On top of a backhoe's boom two hydraulic cylinders meet end to end. A pair of plates, one on each side of the boom, holds both. This is one plate.

Datum: the boom's hinge, with x along the boom's centre line and y upward.

- Boom: box tube 100 mm high and 80 mm wide, with 6 mm walls.
- Pins: 25 mm in diameter, at x 793 and x 876, both at y 180.
- Cylinder eyes: 45 mm across and 78 mm wide, between the plates.
- Forces on the pair: 42 kN at the first pin and 57 kN at the second, both toward the hinge, and they can act together.
- Both pins must stay parallel to the boom's hinge.
- Rain, mud and knocks from stones.
- 2,000 a year.

Both forces push the same way, 130 mm above the tube, and try to roll the plate off it. A long foot resists that best. The plate is a trapezium, 380 mm long at the foot and 176 mm at the top, and it laps 35 mm down the tube's side, so the weld works on the side wall and not on the thin top.

Together the forces give 49,500 x 130 / 199,000 = 32 MPa at the tube's top edge. The pins decide the thickness: 28,300 / (25 x 10) = 113 MPa of pressure on 10 mm, which S355 carries.

The plate is laser-cut with both pin holes undersize. They are reamed to 25 mm after welding, through both plates at once, so the pins stay parallel whatever the weld has pulled. The top edge is 42 mm above the pins' centres.

The model, in CadQuery:

```python
"""Boom anchor."""

import cadquery as cq

PLATE = 10
PIN = 25
BOOM_ROD, DIPPER_BASE = (793, 180), (876, 180)

middle, top, foot = (BOOM_ROD[0] + DIPPER_BASE[0]) / 2, BOOM_ROD[1] + 42, 15

result = (
    cq.Workplane("XY")
    .polyline([(middle - 190, foot), (middle + 190, foot), (middle + 88, top), (middle - 88, top)])
    .close()
    .extrude(PLATE)
    .edges("|Z").edges("<Y").fillet(5)
    .edges("|Z").edges(">Y").fillet(12)
    .faces(">Z").workplane(origin=(0, 0, 0))
    .pushPoints([BOOM_ROD, DIPPER_BASE])
    .hole(PIN)
)
```
